- Passes the push of a rocking strap to a small crank.
- Crank: a brass plate 2 thick with a 2.5 hole for the stud, which stands out square. Datum: the face it stands out from.
- Strap: a brass plate 2 thick with a 3 mm eye, centred 9.9 from the datum. The stud enters from the side through a gap 2.1 wide at the eye, which widens by 0.3 per mm out to the strap's edge. That edge slants: measured along the gap, it is 2.9 from the eye's centre on one side and 4.2 on the other.
- The strap rocks 8 degrees to each side, and the stud slides 0.1 mm along the eye.
- Side load: 8 N at the eye, reversing up to 1.4 times a second.
- Clock oil; no service expected between overhauls. 200 a year.

The strap rocks and slides at once, so the end is a ball, 2.95 in the 3 mm eye. The neck behind it has to pass the 2.1 gap and still let the strap rock 8 degrees; 1.6 does both.

That neck is the weak section. It starts 4.2 mm from the ball's centre, so 8 N gives 34 N mm there and 84 MPa. I keep it no longer than the strap needs: from there the stem thickens as a cone to a 3.5 collar. C45 steel carries the stress easily and wears well against a brass eye.

The collar seats on the crank's face and sets the reach of 9.9. Behind it a shank of 2.55 presses into the 2.5 hole, with a chamfer to start it. Ball, neck and seat are turned in one chucking, so they share one axis.

The model, in CadQuery:

```python
"""Ball stud."""

import math
import cadquery as cq


def polar(r, angle, at=(0, 0)):
    return (at[0] + r * math.cos(math.radians(angle)), at[1] + r * math.sin(math.radians(angle)))


def leg_line(z):
    """x and z, at a height, of the leaning line of the rod that the crank pulls."""
    return (LEG_X + (z - BASE_TOP - FOOT_H) * math.tan(math.radians(LEG_LEAN)), z)


PLAY = 0.05  # off a journal
TIGHT = 0.05
LEAD_IN = 0.3
LEVER_T = 2
PAD_T = 1
BASE_H = 28
BASE_TOP = PAD_T + BASE_H
RECESS_DEPTH = 5.5
LEG_X = 1
LEG_LEAN = 14
FOOT_H = 14
THROW = 1.25
LEVER_Y = 12.4  # place of the crank's face that the stud stands out from
DECK = PAD_T + RECESS_DEPTH
CRANK_ARM = 7
CRANK_Z = 5.2
BALL_D, BALL_NECK, BALL_SEAT, STUD_COLLAR = 3, 1.6, 2.5, (3.5, 1.5)
CRANK_HALF_SWING = math.degrees(math.asin(THROW / CRANK_ARM))
CRANK_TIP = polar(CRANK_ARM, 180 - LEG_LEAN - CRANK_HALF_SWING)
ROD_FOOT = leg_line(DECK + CRANK_Z + CRANK_TIP[1])
CRANK_AT = (ROD_FOOT[0] - CRANK_TIP[0], DECK + CRANK_Z)
STRAP_L = 9
STRAP_EYE_R = 3.2
CAM_AT = (CRANK_AT[0] + STRAP_L, 2.5)
BALL_REACH = LEVER_Y - CAM_AT[1]


def ball_stud_section():
    r, neck = BALL_D / 2 - PLAY / 2, BALL_NECK / 2
    root = BALL_REACH - math.sqrt(r * r - neck * neck)
    return (
        cq.Workplane("XZ")
        .polyline([
            (0, BALL_REACH + r),
            (0, -LEVER_T),
            ((BALL_SEAT - LEAD_IN) / 2, -LEVER_T),
            ((BALL_SEAT + TIGHT) / 2, LEAD_IN - LEVER_T),
            ((BALL_SEAT + TIGHT) / 2, 0),
            (STUD_COLLAR[0] / 2, 0),
            (STUD_COLLAR[0] / 2, STUD_COLLAR[1]),
            (neck, BALL_REACH - STRAP_EYE_R - 1),
            (neck, root),
        ])
        .threePointArc((r, BALL_REACH), (0, BALL_REACH + r))
        .close()
    )


outline = ball_stud_section()
stud = outline.revolve(360, (0, 0, 0), (0, 1, 0))

result = stud
```
